Background: three of these run between the sun and the fixed ring of a 5:1 gearhead for a sweeper's brush, and 15,000 are needed a year.

- Sun: 12 teeth; ring: 48 teeth. Both are module 0.8, 20°, shifted by 0.4 module, and the planet's centre lies 12.3 mm from their axis. The stage needs 18 teeth here.
- Backlash: 0.12 mm in each mesh, half of it taken from this gear.
- Bearing: a bronze bush, 8.025 mm outside and 8 mm long, is pressed into it.
- Axial room: 8.4 mm between a thrust plate and a washer.
- Load: 41 N at each of the two meshes when the brush jams, 16 N in normal running, in both directions.
- Speed on its pin: 1,600 rpm, in grease.
- Sun and ring are slid into mesh endways at assembly.

Each tooth is loaded on one flank by the sun and on the other by the ring, so it needs a hard face over a tough core. 16MnCr5 gives both: turned, hobbed, case-hardened, then ground in the bore and on both faces, because hardening moves them.

Eighteen teeth at 20 degrees need no shift to avoid undercut, so the profile is plain, 16 mm over the tips, with each tooth 0.06 mm thin for backlash. The roots are fully rounded.

The 8 mm bore leaves 2.2 mm of rim under the roots, enough to take the bush's 0.025 mm press. A width of 8 mm leaves 0.2 mm of play at each face. In a jam a tooth sees about 41 / (8 x 0.8 x 0.3) = 21 MPa of bending.

The tooth tips are chamfered 0.4 mm at both ends to find their way into mesh.

The model, in build123d:

```python
"""Planet gear."""

import math
from build123d import *

LEAD = 0.4  # chamfer of the tooth tips at both ends
MODULE = 0.8
PRESSURE_ANGLE = 20
BACKLASH = 0.06
PLANET_Z = 18
PLANET_W = 8
PLANET_BORE = 8


def polar(radius, angle):
    return radius * math.cos(math.radians(angle)), radius * math.sin(math.radians(angle))


def half_section(points):
    """A closed (radius, z) outline, to be revolved about z."""
    with BuildSketch(Plane.XZ) as section:
        with BuildLine():
            Polyline(*points, close=True)
        make_face()
    return section.sketch


def flank(teeth, shift, backlash, radii):
    """(radius, angle from the tooth's middle) of an involute flank."""
    alpha = math.radians(PRESSURE_ANGLE)
    base = MODULE * teeth / 2 * math.cos(alpha)
    half = (math.pi / 2 + 2 * shift * math.tan(alpha) - backlash / MODULE) / teeth + math.tan(alpha) - alpha
    rolls = [math.acos(min(base / r, 1)) for r in radii]
    return [(r, math.degrees(half - math.tan(a) + a)) for r, a in zip(radii, rolls)]


def tip_d(teeth, shift):
    return MODULE * (teeth + 2 + 2 * shift)


def gear_outline(teeth, shift):
    """Involute spur teeth with full round roots; a tooth stands on +x."""
    pitch = 360 / teeth
    tip, root = tip_d(teeth, shift) / 2, MODULE * (teeth / 2 - 1.25 + shift)
    start = MODULE * teeth / 2 * math.cos(math.radians(PRESSURE_ANGLE))
    side = flank(teeth, shift, BACKLASH, [start + (tip - start) * (k / 5) ** 1.5 for k in range(6)])
    foot, top = side[0][1], side[-1][1]
    with BuildSketch() as outline:
        with BuildLine():
            for middle in (k * pitch for k in range(teeth)):
                for hand in (-1, 1):
                    Spline(*[polar(r, middle + hand * a) for r, a in side])
                CenterArc((0, 0), tip, middle - top, 2 * top)
                ThreePointArc(polar(start, middle + foot), polar(root, middle + pitch / 2), polar(start, middle + pitch - foot))
        make_face()
    return outline.sketch


def round_edges(part, d, z):
    return [e for e in part.edges().filter_by(GeomType.CIRCLE) if abs(e.radius - d / 2) < 0.002 and abs(e.arc_center.Z - z) < 0.002 and math.hypot(e.arc_center.X, e.arc_center.Y) < 0.002]


teeth = PLANET_Z
shift = 0
width = PLANET_W
bore = PLANET_BORE

with BuildPart() as gear:
    extrude(gear_outline(teeth, shift), width, dir=(0, 0, 1))
    # the tooth ends are chamfered, to slide into mesh
    tip = tip_d(teeth, shift) / 2
    for z, way in ((0, 1), (width, -1)):
        revolve(half_section([(tip - LEAD, z), (tip + LEAD, z), (tip + LEAD, z + way * 2 * LEAD)]), Axis.Z, mode=Mode.SUBTRACT)
    Hole(bore / 2)
    chamfer(round_edges(gear, bore, 0) + round_edges(gear, bore, width), 0.3)

result = gear.part
```
